A welding robot stands on a skid that a fork truck lifts. This part is one of the skid's three middle fork channels.

- Above: a steel plate 1,080 mm square and 15 thick, welded on. Its underside is 90 mm above the floor.
- Beside: the channels lie against each other, and each of these three has 180 mm of the plate's width.
- Forks 150 wide and 60 thick enter from either end and pass right through.
- Load: the robot weighs about 550 kg, and two channels may carry all of it, 2.7 kN each. At rest the channel stands on the floor.
- Workshop floor, with damp and grinding dust. Hands and cables pass the ends.
- 900 a year.

The channel must fill a 180 by 90 space, let a fork through and weld to a plate. Rectangular hollow section in S235 does this with one saw cut at each end, and is painted with the skid. 180 by 90 is not a standard size, so it must be ordered from the mill.

The wall is 5 mm, which leaves 170 by 80 inside: 20 mm more than the fork each way. A lifting fork presses the top wall straight against the plate. On the floor, if only 500 mm of the length bears, the two side walls carry 2,700 / (2 × 5 × 500) = 0.5 MPa, so strength doesn't ask for more.

The length is 1,080, flush with the plate at both ends. Inner and outer rims are broken by 0.4 mm, because hands and cables touch them and paint thins on a sharp edge.

The model, in CadQuery:

```python
"""Narrow tube, drawn standing on one end: its length runs up Z, its 180 mm width along X and its 90 mm height along Y."""

import cadquery as cq

EDGE = 0.4  # the stand's cut edges are broken before it is painted
SKID = 1080
TUBE_H = 90
TUBE_WALL = 5
NARROW_TUBE = 180


def rounded_bar(width, height, radius):
    return cq.Workplane("XY").rect(width, height).extrude(SKID).edges("|Z").fillet(radius)


def skid_tube(width):
    bore = rounded_bar(width - 2 * TUBE_WALL, TUBE_H - 2 * TUBE_WALL, TUBE_WALL)
    tube = rounded_bar(width, TUBE_H, 2 * TUBE_WALL).cut(bore)
    return tube.faces("|Z").edges().chamfer(EDGE)


result = skid_tube(NARROW_TUBE)
```
